This short shaft turns a robot wrist's bend drive through a right angle: a mitre gear drives it at one end, and it drives a toothed belt at the other.

Measured from the apex of the gear's pitch cone, it carries:
- the gear, 19 to 33 mm, bore 9.98
- two ball bearings 10 × 22 × 6, at 35 to 41 and 54 to 60
- a lip seal for a 10 mm shaft, 42 to 49, with oil on the gear's side
- the belt pulley, 60 to 74, bore 9.98

Gear and pulley have keyways 3 mm wide. Torque reaches 3.3 N·m and reverses with every move, at up to 4,500 rpm. Neither hub may work loose, and mounting the pulley must not load the bearings. Build rate: 1,500 robots a year, one shaft in each.

Reversing torque hammers a loose key, so both hubs are pressed on. The seats are ground to 10.006 mm, 0.026 mm over the bores. Their grip carries the torque, and the 3 × 3 × 8 keys only back it up.

A 13 mm collar, 2 mm wide, separates the gear from the first bearing and is the stop for both. Circlip grooves at 17.9 and 74 mm secure gear and pulley. An M4 thread in the pulley's end lets a screw draw the pulley on, so the mounting force stays within the shaft and bypasses the bearings.

The material is 42CrMo4, because the land under the seal has to be induction hardened to 56 HRC. It is plunge ground without lead, so that it does not carry oil toward the dry belt. At the keyed section, taken as 8.2 mm, 3.3 N·m gives about 30 MPa. The 60 mm long shaft is turned, milled, tapped, induction hardened under the seal, ground and oiled. It is not phosphated, as the layer would thicken the ground bearing seats by some micrometres and roughen the land under the seal.

The part in build123d (millimetres):

```python
"""A5 cross shaft."""

import math
from collections import namedtuple
from build123d import *

WAYS = {"+X": (1, 0, 0), "-X": (-1, 0, 0), "+Y": (0, 1, 0), "-Y": (0, -1, 0), "+Z": (0, 0, 1), "-Z": (0, 0, -1)}


def facing(way, x=0, y=0, z=0):
    """A place whose z axis points that way."""
    return Plane((x, y, z), x_dir=WAYS["+Y" if "X" in way else "+X"], z_dir=WAYS[way]).location


def up(z):
    return Pos(0, 0, z)


def steps(z, *lands):
    """The (radius, z) outline of lands (diameter, z at its end) that follow each other from z."""
    points = []
    for d, end in lands:
        points += [(d / 2, z), (d / 2, end)]
        z = end
    return points


Flat = namedtuple("Flat", "at width height corner above")  # a milled face, and how much stands over it
Bore = namedtuple("Bore", "at lands cored sealed", defaults=(None,))  # lands: (diameter, depth); cored: its diameter before machining; sealed: the diameter that a seal enters
Tapped = namedtuple("Tapped", "places size depth through fine", defaults=(False, None))  # fine: its pitch, if not the coarse one
Gallery = namedtuple("Gallery", "places d depth")  # an oil way that ends in the drill's point
Reamed = namedtuple("Reamed", "places d depth")
Sunk = namedtuple("Sunk", "places d above")  # a counterbore or spot face whose floor is at the place
Notch = namedtuple("Notch", "places")  # the 90 degree reference notch that a gauge pin drops into
Round = namedtuple("Round", "outer inner", defaults=(None,))  # a turned piece's outlines, z rising
PITCH = {3: 0.5, 4: 0.7, 5: 0.8, 6: 1, 8: 1.25, 10: 1.5, 12: 1.75}
LEAD_IN = 0.4  # chamfer on seats and shaft ends
Chamfer = namedtuple("Chamfer", "width length angle")  # angle: of the whole cone
EDGE_BREAK, SEAL_LEAD_IN = Chamfer(LEAD_IN, LEAD_IN, 90), Chamfer(0.75, 1.3, 60)  # a fitted O-ring stands 0.35 proud
RUN_OUT = 3  # pitches drilled beyond a blind thread


def pitch_of(cut):
    return cut.fine or PITCH[cut.size]


NOTCH = 4
FOREARM = 670
RING_GROOVE = 2
Wave = namedtuple("Wave", "flange pilot circle output out_circle out_screw centre cup seat length")
WRIST_WAVE = Wave(112, 96, 104, 88, 53, 5, 40, 81, 23, 30)  # size 32
BEARINGS = {"6900": (10, 22, 6), "6700": (10, 15, 4), "6304": (20, 52, 15), "6704": (20, 27, 4), "6804": (20, 32, 7), "3806": (30, 42, 10), "6808": (40, 52, 7),
            "6810": (50, 65, 7), "63801": (12, 21, 7)}
JOURNAL = {bore: bore + (0.006 if bore < 20 else 0.01) for bore, _, _ in BEARINGS.values()}  # k5, ground
HOUSING_SEAT = {name: outer - 0.01 for name, (_, outer, _) in BEARINGS.items()}  # N6
WRIST_SEALS = {"Spindle": (10, 19, 7), "A4": (32, 40, 5), "A5": (20, 26, 4), "A6": (10, 14, 3)}
FORK_ROOT = -171
FORK_SIDE = 60
CROSS_X = -105  # the cross shafts
A4_OUT = facing("-X", FORK_ROOT - WRIST_WAVE.seat)  # in the fork's frame
WEB = 18
NOSE_SEAT_X = 62
Mitre = namedtuple("Mitre", "teeth face front back hub bore")
SMALL_MITRE = Mitre(18, 5, 11, 23, 17, 10)
LARGE_MITRE = Mitre(30, 7, 19, 33, 26, 10)
APEX_X = FOREARM + CROSS_X
KEYS = {10: (3, 8), 20: (5, 10), 30: (5, 10)}  # by shaft: width and length; the tubes' thin walls take a low key
KEY_HEIGHT = 3
KEY_SEAT = 1.8
CLIPS = {10: (9.6, 1, 13.6), 30: (29, 1.5, 33.6)}  # by shaft: groove, thickness and outside; the larger has no lugs, as it turns inside a ring of washers
CARTRIDGE_Z, QUILL_Z, PULLEY_END = 35, 25, FORK_SIDE + 14
SPINDLE_END, QUILL_END = PULLEY_END + 2.5, NOSE_SEAT_X + 6
A4_SEAT, A5_SEAT, A6_SEAT = APEX_X + 64, APEX_X + 80, APEX_X + 105
A5_PULLEY_Z = A5_SEAT + BEARINGS["6804"][2]
A4_FACE = CROSS_X - A4_OUT.position.X
A4_HUB, A5_HUB, A6_HUB = (64, 75), (22, 32.5), (114.5, 125)  # where each wave generator sits on its shaft
STUB_END = {"A4": 131, "A5": 155, "A6": 171}  # each hollow input shaft carries the seal and second bearing of the next in its end
STUB_SEAL, STUB_BEARING = 10, 4.5
PLUG_IN = {"A4": (206, 222), "A5": (189, 204), "A6": (172, 185.5)}  # where each long shaft lies in its sleeve
END_FLOAT = 0.5  # in the sleeves; the arm grows with heat
GEAR_SEAT = 10.04  # ground, where a small mitre gear is pressed onto a belt's shaft


def grooved(d, z, before=None):
    """Lands of a shaft, by default a journal, up to and through a circlip groove that begins at z."""
    return (before or JOURNAL[d], z), (CLIPS[d][0], z + CLIPS[d][1] + 0.1)


def gear_shaft(gear, *lands):
    return Round(steps(gear.front - 2.5, *grooved(10, gear.front - 1.1, 10), *lands))


def stub_bore(z, d, axis, inner, bearing_name):
    end = STUB_END[axis]
    return steps(z, (d, end - STUB_SEAL), (WRIST_SEALS[inner][1], end - STUB_BEARING), (HOUSING_SEAT[bearing_name], end))


Shaft = namedtuple("Shaft", "size keys")  # keys: (shaft diameter, z)
SHAFTS = {
    "A4 drive tube": Shaft(Round(steps(PLUG_IN["A4"][0], (30, PLUG_IN["A4"][1] + END_FLOAT), (32, A4_SEAT), (JOURNAL[30], A5_SEAT - 2)), steps(PLUG_IN["A4"][0], (24, A5_SEAT - 2))),
                           [(30, sum(PLUG_IN["A4"]) / 2), (30, A4_SEAT + 7)]),
    "A5 drive tube": Shaft(Round(steps(PLUG_IN["A5"][0], (20, PLUG_IN["A5"][1] + END_FLOAT), (22, A5_SEAT), (JOURNAL[20], A6_SEAT)), steps(PLUG_IN["A5"][0], (14, A6_SEAT))),
                           [(20, sum(PLUG_IN["A5"]) / 2), (20, (A5_PULLEY_Z + A6_SEAT) / 2)]),
    "A6 drive shaft": Shaft(Round(steps(PLUG_IN["A6"][0], (10, PLUG_IN["A6"][1] + END_FLOAT), (12, A6_SEAT), (10, A6_SEAT + 13))), [(10, sum(PLUG_IN["A6"]) / 2), (10, A6_SEAT + 6.5)]),
    "A5 cross shaft": Shaft(gear_shaft(LARGE_MITRE, (JOURNAL[10], LARGE_MITRE.back), (13, CARTRIDGE_Z), *grooved(10, PULLEY_END), (10, SPINDLE_END)), [(10, 26), (10, PULLEY_END - 7)]),
    "A6 cross shaft": Shaft(gear_shaft(SMALL_MITRE, (GEAR_SEAT, SMALL_MITRE.back), (13, CARTRIDGE_Z), *grooved(10, PULLEY_END), (10, SPINDLE_END)), [(10, 17), (10, PULLEY_END - 7)]),
    "A6 middle shaft": Shaft(gear_shaft(SMALL_MITRE, (GEAR_SEAT, SMALL_MITRE.back), (13, QUILL_Z), *grooved(10, PULLEY_END), (10, SPINDLE_END)), [(10, 17), (10, PULLEY_END - 7)]),
    "A6 input shaft": Shaft(gear_shaft(SMALL_MITRE, (10, SMALL_MITRE.back), (13, QUILL_Z), *grooved(10, QUILL_END), (10, A6_HUB[1])), [(10, 17), (10, A6_HUB[1] - 5.5)]),
    "A5 input shaft": Shaft(Round(steps(A5_HUB[0], (10, CARTRIDGE_Z - 2), (13, CARTRIDGE_Z), *grooved(10, PULLEY_END), (10, SPINDLE_END))), [(10, A5_HUB[0] + 5.5), (10, PULLEY_END - 7)]),
    "A4 input shaft": Shaft(Round(steps(60, *grooved(30, A4_HUB[0] - 1.6, 30), (30, A4_HUB[1]), (WRIST_SEALS["A4"][0], A4_FACE + 8), *grooved(30, A4_FACE + WEB), (30, STUB_END["A4"])),
                                  stub_bore(60, 24, "A4", "A5", "6704")), [(30, sum(A4_HUB) / 2), (30, STUB_END["A4"] - 16.5)]),
    "A5 pinion shaft": Shaft(Round(steps(31, (JOURNAL[20], 59), (22, STUB_END["A4"] - 13), (JOURNAL[20], STUB_END["A5"])), stub_bore(31, 13, "A5", "A6", "6700")), [(20, 38), (20, STUB_END["A5"] - 16.5)]),
    "A6 pinion shaft": Shaft(gear_shaft(SMALL_MITRE, (JOURNAL[10], 29), (12, STUB_END["A5"] - 12), (JOURNAL[10], STUB_END["A6"])), [(10, 17), (10, STUB_END["A6"] - 7)]),
}
GENERATOR_SCREWS = {"A5 input shaft": facing("-Z", z=A5_HUB[0]), "A6 input shaft": up(A6_HUB[1])}
PULLEY_SHAFTS = dict.fromkeys(["A5 cross shaft", "A6 cross shaft", "A5 input shaft", "A6 middle shaft"], up(SPINDLE_END))
SHAFT_TAPS = {name: [Tapped([ends[name]], 4, 8.5) for ends in (GENERATOR_SCREWS, PULLEY_SHAFTS) if name in ends] for name in SHAFTS}


def revolved(points, at=Pos(), corner=0):
    """A solid of revolution through (radius, z) points."""
    with BuildPart() as solid:
        with BuildSketch(Plane.XZ) as half:
            with BuildLine():
                Polyline(*points, close=True)
            make_face()
            if corner:
                fillet([vertex for vertex in half.vertices() if vertex.X > 0], corner)
        revolve(axis=Axis.Z)
    return at * solid.part


def rod(at, z, *lands):
    """A stepped round bar."""
    return revolved([(0, z), *steps(z, *lands), (0, lands[-1][1])], at)


def eased(points):
    """A closed anticlockwise outline with a lead-in chamfer on each square outer corner; grooves keep their edges."""
    out = []
    for k, (a, b, c) in enumerate(zip(points[-1:] + points[:-1], points, points[1:] + points[:1])):
        into, away = Vector(b) - Vector(a), Vector(c) - Vector(b)
        groove = any(r == b[0] and abs(z - b[1]) == RING_GROOVE for r, z in (points[k - 3], points[(k + 3) % len(points)]))
        if b[0] and not groove and min(into.length, away.length) > 2 * LEAD_IN and into.normalized().cross(away.normalized()).Z > 0.99:
            out += [tuple(Vector(b) + way.normalized() * LEAD_IN)[:2] for way in (-into, away)]
        else:
            out.append(b)
    return out


def half_section(size):
    inner = size.inner or [(0, size.outer[0][1]), (0, size.outer[-1][1])]
    return eased(size.outer + inner[::-1])


def drill_point(d, angle=140):
    return d / 2 * math.tan(math.radians(90 - angle / 2))


def bore_lands(bore):
    """Diameter, start, depth and lead-in of each land; one without a seal behind a narrow shoulder has none."""
    return [(d, top, depth, SEAL_LEAD_IN if d == bore.sealed else EDGE_BREAK if wider - d >= 20 else Chamfer(0, 0, 0))
            for (wider, top), (d, depth) in zip([(math.inf, 0), *bore.lands], bore.lands)]


def cutters(cut):
    """The metal that one machined feature takes away."""
    if isinstance(cut, Flat):
        with BuildPart() as layer:
            with BuildSketch():
                Circle(cut.corner) if cut.width == cut.height == 2 * cut.corner else RectangleRounded(cut.width, cut.height, cut.corner - 0.01)
            extrude(amount=cut.above + 1)
        return [cut.at * layer.part]
    if isinstance(cut, Bore):
        points = [(0, 0)]
        for d, top, depth, lead_in in bore_lands(cut):
            points += [(d / 2 + lead_in.width, -top), (d / 2, -top - lead_in.length), (d / 2, -depth)]
        return [revolved([*dict.fromkeys(points), (0, -depth)], cut.at)]
    if isinstance(cut, Sunk):
        tool = rod(Pos(), 0, (cut.d, cut.above + 1))
    elif isinstance(cut, Tapped) and not cut.through:
        core, floor = cut.size - pitch_of(cut), -cut.depth - RUN_OUT * pitch_of(cut)
        tool = revolved([(0, 0), *steps(0, (cut.size, -cut.depth), (core, floor)), (0, floor - drill_point(core))])
    elif isinstance(cut, Notch):
        tool = revolved([(0, 0.5), (NOTCH / 2 + 0.5, 0.5), (0, -NOTCH / 2)])
    elif isinstance(cut, Gallery):
        tool = revolved([(0, 0), *steps(0, (cut.d, -cut.depth)), (0, -cut.depth - drill_point(cut.d, 118))])
    elif isinstance(cut, Reamed):
        tool = revolved([(0, 0), *steps(0, (cut.d, -cut.depth), (cut.d - 0.2, -cut.depth - 1)), (0, -cut.depth - 1 - drill_point(cut.d - 0.2))])
    else:
        tool = rod(Pos(), 0, (cut[1], -cut.depth))
    return [place * tool for place in cut.places]


def machine(cuts):
    """Takes the listed faces, bores and holes out of the part that is being built."""
    for cut in cuts:
        add(cutters(cut), mode=Mode.SUBTRACT, clean=False)


def turned(size, cuts=()):
    with BuildPart() as piece:
        add(revolved(half_section(size)))
        machine(cuts)
    return piece.part


def key_places(name):
    return [facing("+X", d / 2 - KEY_SEAT, 0, z) for d, z in SHAFTS[name].keys]


name = "A5 cross shaft"

with BuildPart() as shaft:
    add(turned(SHAFTS[name].size, SHAFT_TAPS[name]))
    for (d, _), seat in zip(SHAFTS[name].keys, key_places(name)):
        with BuildSketch(Plane(seat)):
            SlotOverall(*KEYS[d][::-1], rotation=90)
        extrude(amount=KEY_HEIGHT, mode=Mode.SUBTRACT)

result = shaft.part
```
